Each of a breaker's four poles needs a conductor from the incoming cables to its rear terminal, for 1443 A continuously and 25 kA in a short circuit, with at least 25 mm of air to the next pole at 100 mm pitch. The datum is the centre of an insulator's front face, with an M10 thread: two M12 cable lugs, one on each side of the conductor, are bolted 90 mm above it; the breaker's terminal, 60 mm wide and 80 mm long with M12 threads 153 and 193 mm in front, has its upper face 72.5 mm below it, and the breaker's body begins 218 mm in front. On the way to the terminal three of the four conductors pass a current transformer 44 mm deep, centred 88 mm in front, whose window is 62 x 17 mm; output is 600 a year.

The path turns one corner, from upright at the insulator to level at the breaker. I bend one flat copper bar on the flat, because a bolted corner would be one more joint to heat up. 

The section is 60 x 15 mm, which passes the transformer's window with 1 mm a side and leaves 40 mm between poles. Beside a 13.5 mm hole 46.5 x 15 mm remain, so 1443 A make 2.1 A/mm². The whole bar loses about 15 W.

The inside radius of 25 mm is gentle for 15 mm copper. The level leg is straight from 40 mm in front of the insulator, and the transformer needs it from 66. That leg lies on 75 mm of the terminal and stops 5 mm short of the breaker's body.

An 11 mm hole takes the insulator's bolt, which braces the bar in a short circuit. The first peak is about 2.1 x 25 = 52.5 kA, so the force between neighbours reaches 2 x 10⁻⁷ x 52,500² / 0.1 = 5500 N per metre. The upright end has two 13.5 mm holes.

The part in build123d (millimetres):

```python
"""Breaker bar. x runs across, y up and z to the front. y = 0 is the middle of the leg on the breaker's pad, z = 0 the cabinet's back; the brief's datum is at (0, 65, 72)."""

import math
from build123d import *

def about(size, middle=0):
    """The two ends of a size that is centred on a place."""
    return middle - size / 2, middle + size / 2


NEAR, FAR = SIDES = (-1, 1)  # the two faces of a bent section
CLEARANCE = {4: 4.5, 5: 5.5, 6: 6.6, 6.3: 7, 8: 9, 10: 11, 12: 13.5, 16: 17.5, 20: 22}
SHEET = 2  # the cabinet's back, on which the insulator stands
BAR_W = 60
BAR_T = 15
BAR_HOLES = (20, 60)
INSULATOR_H = 70
BAR_IN = SHEET + INSULATOR_H + BAR_T / 2
BAR_REACH = 285
BAR_RISE = 175
BAR_POST = 65
BAR_R = 25
X, Y, Z = Vector(1, 0, 0), Vector(0, 1, 0), Vector(0, 0, 1)
CUT = Mode.SUBTRACT


def plane_y(y):
    """A sketch plane with x to the right and z up."""
    return Plane.XZ.offset(-y)


def bosses(places, way, diameter, length, mode=Mode.ADD):
    add([Solid.make_cylinder(diameter / 2, length, Plane(tuple(at), z_dir=way)) for at in places], mode=mode)


def drill(places, way, diameter, depth):
    bosses(places, way, diameter, depth, CUT)


def prism(sketch, axis, limits, mode=Mode.ADD):
    """Extrudes a sketch between two limits; it is drawn in (y, z), (x, z) or (x, y) for the axis X, Y or Z."""
    low, high = sorted(limits)
    plane = Plane.YZ.offset(low) if axis == X else plane_y(low) if axis == Y else Plane.XY.offset(low)
    extrude(plane * sketch, high - low, dir=axis, mode=mode)


def folded(points, t, radius):
    """Section of a bent sheet from the corners of its middle line and the inside radius."""
    ways = [(Vector(b) - Vector(a)).normalized() for a, b in zip(points, points[1:])]
    normals = [Z.cross(way) for way in ways]
    mitres = [normals[0], *((a + b) / (1 + a.dot(b)) for a, b in zip(normals, normals[1:])), normals[-1]]
    turns = [math.copysign(1, a.cross(b).Z) for a, b in zip(ways, ways[1:])]
    with BuildSketch() as sketch:
        with BuildLine():
            faces = {side: [Vector(p) + m * side * t / 2 for p, m in zip(points, mitres)] for side in SIDES}
            for side, face in faces.items():
                FilletPolyline(*face, radius=[radius + t * (turn != side) for turn in turns])
            for end in (0, -1):
                Line(faces[NEAR][end], faces[FAR][end])
        make_face()
    return sketch.sketch


PAD_HOLE_IN = [BAR_REACH - e for e in BAR_HOLES]

with BuildPart() as bar:
    prism(folded([(0, BAR_REACH), (0, BAR_IN), (BAR_RISE, BAR_IN)], BAR_T, BAR_R), X, about(BAR_W))
    drill([(0, -BAR_T / 2, z) for z in PAD_HOLE_IN], Y, CLEARANCE[12], BAR_T)
    drill([(0, BAR_RISE - e, BAR_IN - BAR_T / 2) for e in BAR_HOLES], Z, CLEARANCE[12], BAR_T)  # bar end 60
    drill([(0, BAR_POST, BAR_IN - BAR_T / 2)], Z, CLEARANCE[10], BAR_T)

result = bar.part
```
